- Where a motor shaft leaves the dry box of a pool cleaner, this piece holds the motor to the wall and keeps water out at 2 m.
- Datum: the motor's front face; Z along the shaft.
- Motor: spigot 22 mm across and 2 mm high, shaft 8 mm, four M4 threads on a 44 mm circle. Countersunk M4 x 12 screws are used.
- Box wall: 3.5 mm of glass-filled PP, with a 22.2 mm hole and a flat inside seat 33 mm across.
- Nut outside: M22 x 1.5, 4 mm high.
- Bought seals: two lip seals 8 x 16 x 5, and an O-ring 25 x 2.
- Room: 60 mm across, inside the box.
- Torque: 4.8 N m at most, from a gear motor whose square gearbox is held against turning by ribs in the box.
- Chlorinated water outside.
- 40,000 a year.

Lip seals need a round bore that stays on the shaft's axis, and the nut needs a strong thread in pool water. I turn the piece from 316 bar, which gives bore and thread without draft. The screw holes are then drilled and countersunk.

A recess of 22.1 mm fits the motor's spigot and centres the seals on the shaft. The flange is 56 mm across and covers the countersinks. If its screws had to take all of the 4.8 N m, that would be 55 N each. Neck and seat are round and could pass torque to the wall only by friction, so the box's ribs keep the gearbox from turning.

The neck is 9 mm long: 3.5 mm through the wall, 4 mm for the nut and 1.5 mm over. Its thread starts from a relief inside the wall. The 16 mm bore holds both seals in line, with 0.6 mm to spare at the mouth.

On the wall side, a land 33 mm across stands 0.3 mm proud, so the seat takes the clamping force and not the screw heads. A groove 1.5 mm deep in it squeezes the O-ring by 25%.

The part in CadQuery (millimetres):

```python
"""Seal carrier."""

import cadquery as cq

CARRIER_D = 56
CARRIER_T = 6
NECK_D = 22
NECK_L = 9
NECK_RELIEF = (19.7, 2.4)
SEAL_D = 16
SEAL_W = 5
SPIGOT_D = 22
SPIGOT_H = 2
MOTOR_PCD = 44
SHAFT_HOLE_D = 9
MOTOR_HOLE_D, MOTOR_SINK_D, SEAT_D, SEAT_RAISED = 4.5, 9.2, 33, 0.3
SEAL_SEAT = CARRIER_T + NECK_L - 2 * SEAL_W - 0.6
ORING_GROOVE = (12.2, 15, 1.5)


def lathe(*points):
    """Half a section (radius, height), to revolve about Z."""
    return cq.Workplane("XZ").polyline(points).close()


top, (relief_d, relief_w), (groove_in, groove_out, groove_deep) = CARRIER_T + NECK_L, NECK_RELIEF, ORING_GROOVE
r, bore, flange = NECK_D / 2, SEAL_D / 2, CARRIER_T - SEAT_RAISED
carrier = lathe(
    (SPIGOT_D / 2 + 0.05, 0.3), (SPIGOT_D / 2 + 0.35, 0), (CARRIER_D / 2, 0), (CARRIER_D / 2, flange),
    (SEAT_D / 2 + 2 * SEAT_RAISED, flange), (SEAT_D / 2, CARRIER_T), (groove_out, CARRIER_T),
    (groove_out, CARRIER_T - groove_deep), (groove_in, CARRIER_T - groove_deep),
    (groove_in, CARRIER_T), (relief_d / 2, CARRIER_T), (relief_d / 2, CARRIER_T + relief_w),
    (r, CARRIER_T + relief_w), (r, top - 1), (r - 1, top), (bore + 0.4, top), (bore, top - 0.4),
    (bore, SEAL_SEAT), (SHAFT_HOLE_D / 2, SEAL_SEAT), (SHAFT_HOLE_D / 2, SPIGOT_H + 0.3),
    (SPIGOT_D / 2 + 0.05, SPIGOT_H + 0.3),
).revolve(360, (0, 0), (0, 1))
carrier = (
    carrier.copyWorkplane(cq.Workplane("XY", origin=(0, 0, flange)))
    .polarArray(MOTOR_PCD / 2, 45, 360, 4)
    .cskHole(MOTOR_HOLE_D, MOTOR_SINK_D, 90)  # for ISO 10642 M4
)

result = carrier
```
